The head of our small humanoid needs a base that joins its shell and camera to the neck's fork. Put the origin on the fork's seat, on its centre line, with X forward and Z up.

The fork has a 30 mm bore, 1.5 mm deep above the seat, and six M3 screws coming up through it on a 21 mm circle, one of them straight ahead. They reach 5 mm past the seat. The plastic head's floor lies from Z 2.7 to 5.2, open round the centre to 15.5 mm radius. Its four M3 screws come from below at X ±37, Y ±17.

The camera's sheet bracket stands with its back at X 25 and has two M3 screws at Y ±8, Z 15.2. The camera's lead rises through an 8 mm hole at X -48; leave it free. The neck drive can put 8.3 N m into the joint. 200 a year.

The fork's seat lies below the shell's floor and the shell must be clamped from above, so the base is a plate with a spigot that passes through the floor.

I mill it from 6061. The plate is 84 x 50 x 5 mm, wide enough for the four shell threads, and ends at X -42, 2 mm clear of the lead's hole. The spigot is 29.95 mm across and 5.2 mm long, so it centres in the fork's bore and the plate comes down on the shell's floor.

Six M3 threads run through spigot and plate. At 8.3 N m the most loaded screw sees 8,300 / (3 × 10.5) = 263 N, which is little for an M3.

A block 10 mm high and 28 mm wide stands on top, with its front face at X 25. It gives the camera bracket a flat seat and two threads 6.5 mm deep. Three setups do it: from above, from below and, for the bracket's threads, from the front.

The model, in CadQuery:

```python
"""Head base. Here the origin lies on the neck's pitch axis, 60 below the fork's seat; X is forward and Z up."""

import cadquery as cq

SHOULDER_REACH = 60
PITCH = {3: 0.5}
CORE = {3: 2.5}
SLIP = 0.05
WALL = 2.5
SMALL = dict(bearing=(30, 41, 5), out_circle=21, out_screw=3)
HEAD_FLOOR = 62.7
CAMERA = dict(x=28)
HEAD_BASE = dict(back=-42, front=42, half=25, thick=5, block=10, screws=(37, 17), bracket=3)

HEAD_DECK = HEAD_FLOOR + WALL

b, top, face = HEAD_BASE, HEAD_DECK + HEAD_BASE["thick"], CAMERA["x"] - HEAD_BASE["bracket"]

plate = (
    cq.Workplane("XY", origin=((b["back"] + b["front"]) / 2, 0, HEAD_DECK))
    .rect(b["front"] - b["back"], 2 * b["half"])
    .extrude(b["thick"])
    .edges("|Z")
    .fillet(6)
)
spigot = (
    cq.Workplane("XY", origin=(0, 0, SHOULDER_REACH))
    .circle((SMALL["bearing"][0] - SLIP) / 2)
    .extrude(HEAD_DECK - SHOULDER_REACH)
)
block = (
    cq.Workplane("XY", origin=(face - 5, 0, top))
    .rect(10, 28)
    .extrude(b["block"])
    .edges("|Z")
    .fillet(1)
)

out_screws = (
    cq.Workplane("XY", origin=(0, 0, SHOULDER_REACH))
    .polarArray(SMALL["out_circle"] / 2, 0, 360, 6)
    .circle(SMALL["out_screw"] / 2)
    .extrude(top - SHOULDER_REACH)
)
head_screws = (
    cq.Workplane("XY", origin=(0, 0, HEAD_DECK))
    .rarray(2 * b["screws"][0], 2 * b["screws"][1], 2, 2)
    .circle(3 / 2)
    .extrude(b["thick"])
)
bracket_screws = cq.Workplane("YZ", origin=(face, 0, top + 5)).pushPoints([(-8, 0), (8, 0)])

result = (
    plate.union(spigot)
    .union(block)
    .cut(out_screws)
    .cut(head_screws)
    .cut(bracket_screws.circle(3 / 2).extrude(-6.5))
    .cut(bracket_screws.circle(CORE[3] / 2).extrude(-(6.5 + 2 * PITCH[3])))
)
```
